- Liquid leaves a capillary here and falls into test tubes; each drop must be counted on its way.
- Datum: lower end of the guide tube that carries the part; z up.
- Guide tube: 6.35 mm outside, straight for its last 10 mm, with a flat 0.7 mm deep centred at z = 5. The flat faces −y; the tube's crank leads off toward −x. The part must always return to the same height and angle.
- Capillary: 1.59 mm outside; it comes down the tube and ends at z = −5. It must be centred.
- Sensing: a 3 mm infrared diode faces a 3 mm phototransistor, both with wires leaving upward. A hanging drop, about 4 mm long, must not block the light.
- A bought glass sleeve, 11 mm outside, 9 inside and 14 long, keeps liquid off the optics. It pulls out by hand for washing.
- Test tubes may stand as high as z = −20. The tube's crank passes above z = 18.
- Buffers and salt; stray light. 400 a year.

Black PVC keeps stray light out and stands buffers and salt. At 400 a year the head is milled from solid: 30 × 17 × 25 mm, from z = −16 to 9, clear of test tubes and crank.

From the top, a 6.4 mm seat, 9 mm deep, stops the guide tube on a 2 mm floor. An M3 set screw bears on the tube's flat, so height and angle repeat. A 3.2 mm funnel in the floor leads the capillary into a 1.7 mm hole.

Below the floor is an 11.2 mm chamber, 14 mm deep, for the glass. An O-ring of 1.5 mm cord lies in a groove 13.4 mm across. The gap left is (13.4 − 11) / 2 = 1.2 mm, a squeeze of a fifth, which holds the sleeve but lets it pull out. Finger and thumb grip the glass through two notches in the lower edge, one at each long side. The glass lies (17 − 11) / 2 = 3 mm behind these sides, so each notch is 16 mm wide: a thumb 22 mm across bulges 11 − √(11² − 8²) = 3.5 mm into it, whereas even a fingertip of 16 mm would enter a 6 mm notch by only 8 − √(8² − 3²) = 0.6 mm. The roof is 2.5 high at the glass, below the beam, and rises outward at 45° to 5.5 at the face, to make room for the fingertip. Each notch ends 4 mm from the axis, which leaves 4 − 3.1 / 2 = 2.45 mm beside the beam's holes.

The beam crosses 4.5 mm above the underside and 6.5 below the capillary's tip, so a 4 mm drop hangs clear of it. Recesses at both ends take the diodes and are open at the top for wires and potting.

The model, in CadQuery:

```python
"""Drop head. The light crosses it along x, in line with the guide tube's crank.
Here z = 0 is the head's underside, 16 below the guide tube's lower end."""

import math
import cadquery as cq

LEAD = 0.5
CORNER_R = 2
TUBE_SEAT = 6.4
SEAT_FLOOR = 2
HEAD_L, HEAD_W, HEAD_H, HEAD_SCREW_Z, BEAM_D, BEAM_Z = 30, 17, 25, 21, 3.1, 4.5
GLASS_D = 11
HEAD_ROOM_H = 14
GLASS_NOTCH, NOTCH_END, NOTCH_R = (16, 2.5), 4, 1  # width, and height at the glass; distance from the axis; the cutter's radius
HEAD_ROOM_D = GLASS_D + 0.2
GLASS_GROOVE = (13.4, 2.1)
GLASS_RING_Z = 10.5
DIODE_X = 10.6
RECESS_W = 6
OUTLET_D = 1.7
FUNNEL_D = 3.2


def turned(profile):
    """Revolves (radius, z) points about the z axis."""
    return cq.Workplane("XZ").polyline(profile).close().revolve(360, (0, 0), (0, 1))


def point(d):
    """Length of a 118 degree drill's point."""
    return d / 2 / math.tan(math.radians(59))


def diode_recess():
    """The room for a diode in the head's +x end; it is open at the top, where the wires leave."""
    length = HEAD_L / 2 - DIODE_X
    slot = cq.Workplane("XY", origin=(DIODE_X, 0, BEAM_Z)).box(
        length, RECESS_W, HEAD_H - BEAM_Z, centered=(False, True, False)
    )
    return (
        cq.Workplane("YZ", origin=(DIODE_X, 0, BEAM_Z))
        .circle(RECESS_W / 2)
        .extrude(length)
        .union(slot)
    )


def finger_notch():
    """The room for a fingertip at the head's +y side; its roof rises outward from the glass at 45 degrees."""
    width, height = GLASS_NOTCH
    glass, face = GLASS_D / 2, HEAD_W / 2
    return (
        cq.Workplane("YZ")
        .polyline([(NOTCH_END, 0), (face, 0), (face, height + face - glass), (glass, height), (NOTCH_END, height)])
        .close()
        .extrude(width / 2, both=True)
        .edges("|Z")
        .edges("<Y")
        .fillet(NOTCH_R)
    )


room_r, seat_r, funnel_r = HEAD_ROOM_D / 2, TUBE_SEAT / 2, FUNNEL_D / 2
seat_z = HEAD_ROOM_H + SEAT_FLOOR

room = turned([(0, 0), (room_r + LEAD, 0), (room_r, LEAD), (room_r, HEAD_ROOM_H), (0, HEAD_ROOM_H)])
groove = (
    cq.Workplane("XY", origin=(0, 0, GLASS_RING_Z - GLASS_GROOVE[1] / 2))
    .circle(GLASS_GROOVE[0] / 2)
    .extrude(GLASS_GROOVE[1])
)
tube_seat = turned([
    (0, HEAD_H),
    (seat_r + LEAD, HEAD_H),
    (seat_r, HEAD_H - LEAD),
    (seat_r, seat_z),
    (funnel_r, seat_z),
    (funnel_r, seat_z - LEAD),
    (0, seat_z - LEAD - point(FUNNEL_D)),
])
outlet = cq.Workplane("XY", origin=(0, 0, HEAD_ROOM_H)).circle(OUTLET_D / 2).extrude(SEAT_FLOOR)
beam = cq.Workplane("YZ", origin=(0, 0, BEAM_Z)).circle(BEAM_D / 2).extrude(HEAD_L / 2, both=True)
screw_hole = cq.Workplane("XZ", origin=(0, 0, HEAD_SCREW_Z)).circle(3 / 2).extrude(HEAD_W)

head = (
    cq.Workplane("XY")
    .box(HEAD_L, HEAD_W, HEAD_H, centered=(True, True, False))
    .edges("|Z")
    .fillet(CORNER_R)
    .cut(room)
    .cut(groove)
    .cut(tube_seat)
    .cut(outlet)
    .cut(beam)
)
for angle in (0, 180):
    head = head.cut(diode_recess().rotate((0, 0, 0), (0, 0, 1), angle))
    head = head.cut(finger_notch().rotate((0, 0, 0), (0, 0, 1), angle))

result = head.cut(screw_hole)
```
